This is the body of a support unit for a ball screw's driven end. It centres two bearings in a machine bracket and carries their thrust. Measure from the mounting face, plus into the bracket.

- Bracket: type FK 30, pilot 75 g6 to +32, flange 93 mm square and 117 over corners, four M10 bolts on a 95 circle at the corners.
- Bearings: outer rings 62 mm, from -12 to +20, fitted from the front. The inner one's end face is 50 to 61 mm across.
- Cover: joint plane at -15. Its 3.4 mm spigot presses the rings and relies on the bearing stop being 35 mm from that plane, within 0.02. Four M10 screws on a 77 circle, 20 degrees off the centre lines, enter up to 11.3 mm.
- Seal: 50 x 7, pressed in from the pilot's end, inner face at +21. A 38 mm collar turns inside it.

Clamping is 30 kN, thrust 16 kN either way. Coolant mist is present. We need 2,000 a year.

The fits decide how this is made. I turn it from a sawn C45 blank, mill flats and holes, and grind the pilot, mounting face and bearing seat. Nickel plating resists the mist; the fits are masked.

The seat is 62.01 mm, the middle of H6, and 35 mm deep. An undercut at its shoulder and a relief at the pilot's root let the grinding wheel run out. A 1 mm step, bored 46, separates bearing from seal and clears the collar by 4 mm. The 50.02 mm seal seat has a lead-in.

The cover threads are tapped 14.5 mm deep. Less a 3 mm tap lead, that leaves 11.5 mm of full thread for 11.3 mm of screw. The drill goes 19.5 mm deep and cuts the pilot's root, leaving 3.2 mm to the bearing seat; the threads leave 2.5 mm. About 1,280 mm² of pilot wall remains, so clamp plus thrust gives 46,000 / 1,280 = 36 MPa.

The part in FreeCAD (millimetres):

```python
"""Housing."""

import FreeCAD as App
import Part
from FreeCAD import Vector
import math

EDGE = 0.5
SQUARE, CORNERS, FLANGE_T = 93, 117, 15
PILOT_D, PILOT_L = 74.98, 32  # 75 g6
RELIEF_W, RELIEF_DEPTH, RELIEF_RAMP, RELIEF_R = 5.5, 0.2, 0.8, 0.6
RELIEF_D, RELIEF_SINK = 78, 0.1
BOLT_CIRCLE, BOLT_ANGLE, BOLT_HOLE = 95, 45, 11  # ISO 273 clearance for M10
BEARING_D = 62
BEARING_SEAT = BEARING_D + 0.01  # middle of H6
INSET = 12  # pilot's end to the bearing shoulder
UNDERCUT_W, UNDERCUT_D = 2, 62.6  # wheel run-out at the shoulder
SCREW_CIRCLE, SCREW_ANGLE = 77, 20
TAP_DRILL, TAP_DRILL_DEPTH, DRILL_POINT = 8.5, 19.5, 118
POINT_L = TAP_DRILL / 2 / math.tan(math.radians(DRILL_POINT / 2))
SCREW_D = 10
TAP_DEPTH = 14.5
SEAL_D = 50
SEAL_SEAT = SEAL_D + 0.02  # middle of H8
STEP_D, STEP_W = 46, 1  # the step that the seal is pressed against
LEAD_IN_L = 1.4
SHOULDER = PILOT_L - INSET
PILOT_SEAT_L = INSET - STEP_W


def polar(diameter, start, z):
    """Four points on a circle at height z."""
    angles = [math.radians(start + 90 * i) for i in range(4)]
    return [Vector(diameter / 2 * math.cos(a), diameter / 2 * math.sin(a), z) for a in angles]


BOLTS = polar(BOLT_CIRCLE, BOLT_ANGLE, -FLANGE_T)
SCREWS = polar(SCREW_CIRCLE, SCREW_ANGLE, -FLANGE_T)


def rims(part, diameter):
    """The round edges of one diameter, in order along the axis."""
    circles = [e for e in part.Edges if isinstance(e.Curve, Part.Circle)]
    return sorted([e for e in circles if abs(2 * e.Curve.Radius - diameter) < 0.001],
                  key=lambda e: e.CenterOfMass.z)


def turned_square(flats, corners, thickness):
    """A square whose corners are turned off."""
    square = Part.makeBox(flats, flats, thickness, Vector(-flats / 2, -flats / 2, -thickness))
    return square.common(Part.makeCylinder(corners / 2, thickness, Vector(0, 0, -thickness)))


def seal_seat(mouth, depth):
    """The room for a seal below z = mouth, with the 20 degree lead-in of ISO 6194."""
    seat = Part.makeCylinder(SEAL_SEAT / 2, depth - LEAD_IN_L, Vector(0, 0, mouth - depth))
    lead_in = Part.makeCone(SEAL_SEAT / 2, SEAL_SEAT / 2 + EDGE, LEAD_IN_L,
                            Vector(0, 0, mouth - LEAD_IN_L))
    return seat.fuse(lead_in)


pilot, neck = PILOT_D / 2, PILOT_D / 2 - RELIEF_DEPTH
housing = turned_square(SQUARE, CORNERS, FLANGE_T)
housing = housing.makeChamfer(EDGE, [e for e in housing.Edges if e.BoundBox.ZLength < EDGE])
housing = housing.fuse(Part.makeCylinder(pilot, PILOT_L)).removeSplitter()

# Grinding relief in the pilot's root and the mounting face
root_start = Vector(neck, 0, RELIEF_R - RELIEF_SINK)
root_end = Vector(neck + RELIEF_R, 0, -RELIEF_SINK)
bulge = RELIEF_R * (1 - math.sqrt(0.5))
root = Part.Arc(root_start, Vector(neck + bulge, 0, bulge - RELIEF_SINK), root_end).toShape()
sides = Part.makePolygon([
    root_end,
    Vector(RELIEF_D / 2 - RELIEF_RAMP, 0, -RELIEF_SINK),
    Vector(RELIEF_D / 2, 0, 0),
    Vector(pilot, 0, RELIEF_W),
    Vector(neck, 0, RELIEF_W - RELIEF_RAMP),
    root_start,
])
relief = Part.Face(Part.Wire([root] + sides.Edges))
housing = housing.cut(relief.revolve(Vector(0, 0, 0), Vector(0, 0, 1), 360))

# Seal seat and its step, bearing seat and its undercut
housing = housing.cut(Part.makeCylinder(STEP_D / 2, FLANGE_T + PILOT_L, Vector(0, 0, -FLANGE_T)))
housing = housing.cut(seal_seat(PILOT_L, PILOT_SEAT_L))
housing = housing.cut(Part.makeCylinder(BEARING_SEAT / 2, SHOULDER + FLANGE_T, Vector(0, 0, -FLANGE_T)))
housing = housing.cut(Part.makeCylinder(UNDERCUT_D / 2, UNDERCUT_W, Vector(0, 0, SHOULDER - UNDERCUT_W)))
housing = housing.removeSplitter()
housing = housing.makeChamfer(EDGE, [rims(housing, PILOT_D)[-1], rims(housing, BEARING_SEAT)[0]])

for point in BOLTS:
    housing = housing.cut(Part.makeCylinder(BOLT_HOLE / 2, FLANGE_T, point))

# Threads for the cover screws; the tap drill runs out in the pilot
for point in SCREWS:
    housing = housing.cut(Part.makeCylinder(SCREW_D / 2, TAP_DEPTH, point))
    housing = housing.cut(Part.makeCylinder(TAP_DRILL / 2, TAP_DRILL_DEPTH, point))
    housing = housing.cut(Part.makeCone(TAP_DRILL / 2, 0, POINT_L, point + Vector(0, 0, TAP_DRILL_DEPTH)))

result = housing.removeSplitter()
Part.show(result)
```
